A robot's foot has a cable tunnel that ends in a flat face. A connector plate stands behind it, and the space between them needs a roof and sides. Heights are from the foot's underside, lengths from the tunnel's end face. The floor behind the foot lies up to 3 mm higher than its underside.

- The tunnel is 330 mm wide at the floor and narrows slightly upwards. Its flat top is 190 mm high and reaches 60 mm forward of the end face.
- It has three M6 threads 25 mm forward of the face, at the middle and 120 mm to each side.
- The connector plate is 328 mm wide, with its outer face 130 mm behind the tunnel. The upper side of its top flange is also 190 mm high, with three M6 clearance holes 106 mm behind the face, at the same side spacing. Only the cover holds this plate.
- Wash water must drain out, and the cover must come off for work on the plugs.
- 1,000 a year.

Three sides need closing and the rest stays open, so one sheet bent twice does the job. I take 3 mm DC01, laser-cut, bent and powder-coated.

The inside is 335 mm wide. That leaves at least 2.5 mm each side of the cast tunnel, whose faces there aren't machined. The cover is 170 mm long: 130 mm spans the gap, and 40 mm lies on the tunnel's top, which puts the front screws 15 mm from the edge. The underside of the roof rests at 190 mm on both the tunnel and the connector plate's flange, so the six screws pull it flat.

The sides stop 6 mm above the foot's underside, so at least 3 mm stays open over the floor, and water runs out there. All six holes are 6.6 mm for M6, which takes up small errors between casting and sheet.

The cover must come off by itself. The connector plate's flange has only clearance holes, so the three rear screws need nuts under it, and loose nuts can't be held once the box is shut. Cover and plate would have to come away together, on their cables. So I ask the connector plate's designer for three M6 weld nuts under the flange, centred on its holes: square ones, 10 mm wide, which need no larger hole. With them all six screws come out from above, and the cover lifts off alone. Until the plate has them, this need is missed. The plate has no other hold, so it must be propped before the rear three are loosened, and stay propped until the cover is back.

CAD program (OpenSCAD, mm):

```openscad
// Rear cover. z = 0 is the foot's underside. y points to the rear from the
// middle of the cover, so the tunnel's end face lies at y = -45. TUNNEL_X
// counts from the middle of the foot.

$fn = 96;
eps = 0.01;

CLEAR_M6 = 6.6;
TUNNEL_X = -470;
TUNNEL_HALF = 165;
TUNNEL_H = 190;
BOX_L = 130;

REAR_COVER_SCREWS = [for (y = [-120, 0, 120]) [TUNNEL_X + 25, y]];
SKIRT = TUNNEL_HALF + 4;
BOX_REAR = TUNNEL_X - BOX_L;
PANEL_SCREWS = [for (s = REAR_COVER_SCREWS) [BOX_REAR + 24, s[1]]];
COVER_MID = (TUNNEL_X + 40 + BOX_REAR) / 2;

// The sheet's middle runs up one skirt, across the top and down the other.
thick = 3;
width = BOX_L + 40;
bend = 1.5 * thick;
skirt_end = 6;
top = TUNNEL_H + thick / 2;

// The area under the sheet's middle, grown by d; it runs on below the skirts.
module under_sheet(d) {
    offset(r = bend + d)
        offset(delta = -bend)
            translate([-SKIRT, skirt_end - 20])
                square([2 * SKIRT, top - skirt_end + 20]);
}

module section() {
    intersection() {
        difference() {
            under_sheet(thick / 2);
            under_sheet(-thick / 2);
        }
        translate([-SKIRT - thick, skirt_end])
            square([2 * (SKIRT + thick), top]);
    }
}

difference() {
    rotate([90, 0, 0])
        linear_extrude(width, center = true)
            section();

    for (s = concat(REAR_COVER_SCREWS, PANEL_SCREWS))
        translate([s[1], COVER_MID - s[0], top])
            cylinder(h = thick + 2 * eps, d = CLEAR_M6, center = true);
}
```
